Under a floor robot, this contact meets a sprung charging pin of the dock and passes 12 V at 1 A to a lead soldered on inside (datum: floor under the robot's centre, x ahead, z up). The pin touches at x 107, give or take 4 mm along and across; the robot's floor is 2 mm thick with its underside at z 10, and has a slot 1.3 by 10.5 mm at x 100.3 and, from x 113.1 to 123, a recess with its roof at z 12.6 and a pilot for a 2.6 mm screw at x 119. The screw's head is 2.2 mm high and must not hang below the floor, which is often damp from mopping; 200,000 a year.

One strip of metal can be pad, solder tag and fixing. It is brass C260, 0.4 mm thick and 10 mm wide, which solders well and bends tightly. It is blanked and formed in a multi-slide press, then nickel-plated against damp floors and the rubbing pin.

The pad lies against the floor's underside. Between its bends it is flat for 12.4 mm, so with the 10 mm width it covers the pin's 4 mm of error each way. At the rear end the strip turns up through the slot and stands 5.6 mm above the floor inside, where the lead is soldered.

At the front end it steps up 2.6 mm into the recess and runs forward as a flange with a 2.9 mm hole. The screw's head then hangs in the recess and ends level with the floor. All bends have an inner radius of 0.4 mm, equal to the thickness, and the corners are rounded to 1 mm.

CAD program (CadQuery, mm):

```python
"""Dock contact. Its plate lies on z = 0 and starts at x = 0, where the solder tag stands."""

import cadquery as cq

FLOOR_Z = 10  # ground clearance
CLEAR = 2.9
STRIP_CORNER = 1  # of the stamped pieces
CONTACT_X = (100, 114)
CONTACT_W = 10
CONTACT_T = 0.4
CONTACT_TAG = 8
CONTACT_FLANGE = 12.2
CONTACT_SCREW = 119
CONTACT_Z = FLOOR_Z - CONTACT_T

t, (x0, x1) = CONTACT_T, CONTACT_X
plate = x1 - x0
flange_z = CONTACT_FLANGE - CONTACT_Z
flange_end = CONTACT_SCREW + 3.6 - x0

# bent strip: tag, plate, leg and flange, with an inner bend radius of t
contact = (
    cq.Workplane("XZ")
    .moveTo(0, CONTACT_TAG)
    .lineTo(0, 2 * t)
    .tangentArcPoint((2 * t, 0), relative=False)
    .lineTo(plate - 2 * t, 0)
    .tangentArcPoint((plate, 2 * t), relative=False)
    .lineTo(plate, flange_z - t)
    .tangentArcPoint((plate + t, flange_z), relative=False)
    .lineTo(flange_end, flange_z)
    .lineTo(flange_end, flange_z + t)
    .lineTo(plate + t, flange_z + t)
    .tangentArcPoint((plate - t, flange_z - t), relative=False)
    .lineTo(plate - t, 2 * t)
    .tangentArcPoint((plate - 2 * t, t), relative=False)
    .lineTo(2 * t, t)
    .tangentArcPoint((t, 2 * t), relative=False)
    .lineTo(t, CONTACT_TAG)
    .close()
    .extrude(CONTACT_W / 2, both=True)
)

# free corners of the tag and the flange
contact = contact.edges("(>Z and |X) or (>X and |Z)").fillet(STRIP_CORNER)

# screw hole in the flange
screw_hole = (
    cq.Workplane("XY", origin=(CONTACT_SCREW - x0, 0, flange_z))
    .circle(CLEAR / 2)
    .extrude(t)
)

result = contact.cut(screw_hole)
```
